A servo motor needs its shaft, 500 times a year. Zero is the machine's mounting face; rearward is positive.

- Output end: 11 k6, from −20 to 0, for a clamping hub, with an M4 centre thread. It takes ±21 N m, 300 N radially at −10 and 100 N axially.
- Front bearing: bore 15, from 6 to 17, inner ring 21.4 across; the ring must be fixed both ways. The opening ahead of it and the plate behind it, 17 to 20, have 26 bores.
- Rotor core: sheets of 22 ±0.03 bore from 24.5 to 75.5, with a 3 mm disc at each end, all fitted from the rear, carrying the full torque.
- Rear bearing: bore 15, from 80 to 89, pushed forward by 50 N; inner ring 20.4 across.
- Resolver rotor: bore 10, from 93 to 109, clamped from behind by an M4 screw through a cap whose spigot enters the bore by 2.
- Speed 3,000 rpm; all seats concentric.

The 11 mm end governs. Peak torque gives 80 MPa of shear and the side pull 23 MPa of bending. A ground R1 fillet at the shoulder holds the peak near 200 MPa, half the endurance of pre-hardened 42CrMo4.

Diameters step down from a 24 collar, so everything goes on from its own end. The collar stops the front disc and turns inside the plate's 26 bore. A straight knurl, 22.08 over its crests, grips the sheets without a key. The front bearing sits between a 20 shoulder and a circlip groove, with room for a 0.5 shim to take up play. The rear one rests on a 19 shoulder.

The resolver's stub is 9.98 and stops at 106.5, half a millimetre short of the cap's spigot, so the screw clamps the resolver and not the shaft. M4 centres at both ends carry the shaft for grinding, which makes the seats concentric.

CAD program (CadQuery, mm):

```python
"""Shaft. z = 0 is the shoulder behind the shaft end."""

import math
import cadquery as cq

LEAD_IN = 0.5  # chamfer on bores, spigots and shaft steps
EDGE = 0.3  # broken edge
M4 = (4, 3.3)
BEARING_BORE = 15
FRONT_BEARING_W = 11
FRONT_BEARING_AT = 6
FRONT_BEARING_END_AT = FRONT_BEARING_AT + FRONT_BEARING_W
REAR_BEARING_AT = 80
SHIM_T = 0.5
CLIP_T, CLIP_GROOVE_D, CLIP_GROOVE_W = 1, 14.3, 1.1  # DIN 471
CLIP_AT = FRONT_BEARING_AT - SHIM_T - CLIP_T
CORE_D, CORE_BORE = 47.5, 22
CORE_SHEET_T, CORE_SHEETS = 0.5, 102
CORE_L, STACK_MIDDLE_AT = CORE_SHEETS * CORE_SHEET_T, 50
CORE_AT, CORE_END_AT = STACK_MIDDLE_AT - CORE_L / 2, STACK_MIDDLE_AT + CORE_L / 2
DISC_T = 3
END_OVER = 0.006
END_D, END_L = 11 + END_OVER, 20
END_FILLET = 1  # ground with the end: 200 MPa in it at peak torque and full pull, half the steel's endurance
CENTRE_SINK_D = 6.7
CENTRE_THREAD_L, CENTRE_DRILL_L = 10, 14
JOURNAL_D = BEARING_BORE + 0.01  # m5
SHOULDER_D, FRONT_SHOULDER_D, COLLAR_D, COLLAR_AT = 19, 20, 24, 18
KNURL_D = CORE_BORE + 0.08  # over the straight knurl that carries discs and sheets
KNURL_AT, KNURL_END_AT = CORE_AT - DISC_T, CORE_END_AT + DISC_T + LEAD_IN
UNDERCUT_W, UNDERCUT_DEEP = 1.1, 0.2  # grinding reliefs
RESOLVER_L = 16
RESOLVER_AT = 93
RESOLVER_BORE = 10
RESOLVER_END_AT = RESOLVER_AT + RESOLVER_L
CAP_SPIGOT_H = 2
RESOLVER_SEAT_D, SHAFT_END_AT = RESOLVER_BORE - 0.02, RESOLVER_END_AT - CAP_SPIGOT_H - 0.5


def chamfered(corners):
    """Points (radius, z) of a turned outline from corners (diameter, z) or (diameter, z, chamfer)."""
    spots = [cq.Vector(corner[0] / 2, corner[1]) for corner in corners]
    points = []
    for k, (spot, corner) in enumerate(zip(spots, corners)):
        if len(corner) == 3:
            points += [spot + (other - spot).normalized() * corner[2] for other in (spots[k - 1], spots[(k + 1) % len(spots)])]
        else:
            points.append(spot)
    return [(point.x, point.y) for point in points]


def turned(corners):
    """The solid turned about z from an outline's corners."""
    return cq.Workplane("XZ").polyline(chamfered(corners)).close().revolve(360, (0, 0, 0), (0, 1, 0))


def drill_point(d):
    """Length of a carbide drill's 140 degree point."""
    return d / 2 / math.tan(math.radians(70))


def centre_hole(d, core, length, drill_l):
    """A blind thread with its core hole and 60 degree countersink, from z = 0 downward."""
    sink_l = (CENTRE_SINK_D - d) / 2 / math.tan(math.radians(30))
    return turned([
        (0, 0), (CENTRE_SINK_D, 0), (d, -sink_l), (d, -length),
        (core, -length), (core, -drill_l), (0, -drill_l - drill_point(core)),
    ])


SHAFT_FRONT = [
    (END_D, -END_L, LEAD_IN), (END_D, 0), (JOURNAL_D, 0, LEAD_IN), (JOURNAL_D, FRONT_BEARING_END_AT),
    (FRONT_SHOULDER_D, FRONT_BEARING_END_AT, EDGE), (FRONT_SHOULDER_D, COLLAR_AT), (COLLAR_D, COLLAR_AT, EDGE),
]
SHAFT_CORE = [(COLLAR_D, KNURL_AT), (KNURL_D, KNURL_AT), (KNURL_D, KNURL_END_AT, LEAD_IN), (SHOULDER_D, KNURL_END_AT), (SHOULDER_D, REAR_BEARING_AT, EDGE)]
SHAFT_REAR = [(JOURNAL_D, REAR_BEARING_AT), (JOURNAL_D, RESOLVER_AT, LEAD_IN), (RESOLVER_SEAT_D, RESOLVER_AT), (RESOLVER_SEAT_D, SHAFT_END_AT, LEAD_IN)]
CLIP_GROOVE = (CLIP_GROOVE_D, CLIP_AT + CLIP_T - CLIP_GROOVE_W, CLIP_AT + CLIP_T)
FRONT_UNDERCUT = (JOURNAL_D - 2 * UNDERCUT_DEEP, FRONT_BEARING_END_AT - UNDERCUT_W, FRONT_BEARING_END_AT)
REAR_UNDERCUTS = [(d - 2 * UNDERCUT_DEEP, z, z + UNDERCUT_W) for d, z in SHAFT_REAR[::2]]

shaft = turned([(0, -END_L), *SHAFT_FRONT, *SHAFT_CORE, *SHAFT_REAR, (0, SHAFT_END_AT)])
end_corner = cq.selectors.BoxSelector((-6, -6, -0.1), (6, 6, 0.1), boundingbox=True)
shaft = shaft.edges(end_corner).fillet(END_FILLET)

for root, z0, z1 in [CLIP_GROOVE, FRONT_UNDERCUT, *REAR_UNDERCUTS]:
    ring = cq.Workplane("XY", origin=(0, 0, z0)).circle(CORE_D / 2).circle(root / 2).extrude(z1 - z0)
    shaft = shaft.cut(ring)

centre = centre_hole(*M4, CENTRE_THREAD_L, CENTRE_DRILL_L)
shaft = shaft.cut(centre.mirror("XY").translate((0, 0, -END_L)))
shaft = shaft.cut(centre.translate((0, 0, SHAFT_END_AT)))

result = shaft
```
